A charging port on an underwater drone has a screw cap that must not get lost when it is off. Design the tie between cap and hull. The cap is 27 mm in diameter and has a groove with a floor of 23.4 mm diameter, 1.85 mm wide; the tie goes on over the cap's rim and must let the cap turn. The hull offers one 2.2 mm tapping screw, in the groove's plane, at x -27 and y -6 from the cap's axis, on a round boss 11 mm across. The tie has to bend aside while the charger is plugged in. It lives in fresh water and sunlight, and it is worked before each charge. 20 a year.

The tie must stretch over a 27 mm rim, bend aside and spring back, so it is rubber. EPDM stands water and sunlight. A flat shape can be cut by laser from 1.5 mm sheet with no tool, and that thickness leaves 0.35 mm of play in the groove.

One end is a ring with a 23.8 mm bore, 0.4 mm over the groove's floor, so the cap turns inside it. To pass the rim the bore stretches by 27 / 23.8, about 13%, which is easy for this rubber. The ring is 30 mm outside, which leaves a band 3.1 mm wide.

A 12 mm wide arm runs from the ring to the screw, 27.7 mm from the cap's axis, and ends in a full round. The screw's hole is 2.4 mm. The arm is much wider than the ring's band, so the stretch stays in the ring.

The model, in CadQuery:

```python
"""Cap strap."""

from math import atan, degrees, hypot
import cadquery as cq

FIT = 0.2
STRAP_EYE, STRAP_T = (-27, -6), 1.5
CAP_D = 27
CAP_GROOVE_D = 23.4

strap = (
    cq.Workplane("XY")
    .circle(CAP_D / 2 + 1.5)
    .extrude(STRAP_T)
    .pushPoints([(STRAP_EYE[0] / 2, STRAP_EYE[1] / 2)])
    .slot2D(hypot(*STRAP_EYE) + 12, 12, degrees(atan(STRAP_EYE[1] / STRAP_EYE[0])))
    .extrude(STRAP_T)
    .pushPoints([(0, 0)])
    .circle(CAP_GROOVE_D / 2 + FIT)
    .pushPoints([STRAP_EYE])
    .circle(1.2)
    .cutThruAll()
)

result = strap
```
